The wider jaw of a log grapple has two 6 mm side cheeks joined at the head by a 40 mm tube. A log caught at one cheek's tip, 337 mm from the pivot, pushes with up to 4.2 kN and tries to rack the cheeks, so a second tie is needed behind the tube, parallel to their backs. From the jaw's middle plane the cheeks' inner faces are at 120.5 mm each side. Plates already stand on the tube at 27 to 37 mm and 59 to 67 mm each side, and reach 26 mm from its axis. Rolled plate can be 0.45 mm over its thickness. One jaw is built per grapple, 150 a year.

Racking is resisted best by a flat web joined to both cheeks and to the tube, so this is a plain 6 mm S355 plate, laser-cut and welded along those edges. It is 241 mm long to fill the space between the cheeks, and 55 mm wide, so the tie reaches well behind the tube.

Its front edge touches the tube's surface, 20 mm from the axis, but the four standing plates reach to 26 mm. Four notches let them through. They are 10 mm deep, which leaves 4 mm beyond each plate's rim.

The notches are 10.8 and 8.8 mm wide for plates of 10 and 8 mm. The extra 0.8 mm takes in plate at its upper thickness, so nobody has to grind at the welding jig.

CAD program (CadQuery, mm):

```python
"""Wide brace."""

import cadquery as cq

PLATE, HEAVY_PLATE = 6, 8
LEVER_PLATE = 10
SIDE_PLAY = 1  # between the faces of two weldments
NOTCH_PLAY = 0.8  # rolled plate, up to 0.45 over its thickness, in a cut notch
HOOD_HALF = 100
LONG_BOSS = 19.5
WIDE_INSIDE = HOOD_HALF + LONG_BOSS + SIDE_PLAY
BRACE_W = 55
BRACE_NOTCH = 10
LINK_BUSH_L = 20
EYE_W = 52
LEVER_INSIDE = EYE_W / 2 + SIDE_PLAY
LEVER_OUTSIDE = LEVER_INSIDE + LEVER_PLATE
LUG_INSIDE = LEVER_OUTSIDE + LINK_BUSH_L + 2 * SIDE_PLAY
inside = WIDE_INSIDE

plate = cq.Workplane("XY").box(BRACE_W, 2 * inside, PLATE, centered=(False, True, False))
for start, thickness in ((LEVER_INSIDE, LEVER_PLATE), (LUG_INSIDE, HEAVY_PLATE)):
    notches = (
        cq.Workplane("XY")
        .rarray(1, 2 * start + thickness, 1, 2)
        .rect(2 * BRACE_NOTCH, thickness + NOTCH_PLAY)
        .extrude(PLATE)
    )
    plate = plate.cut(notches)

result = plate
```
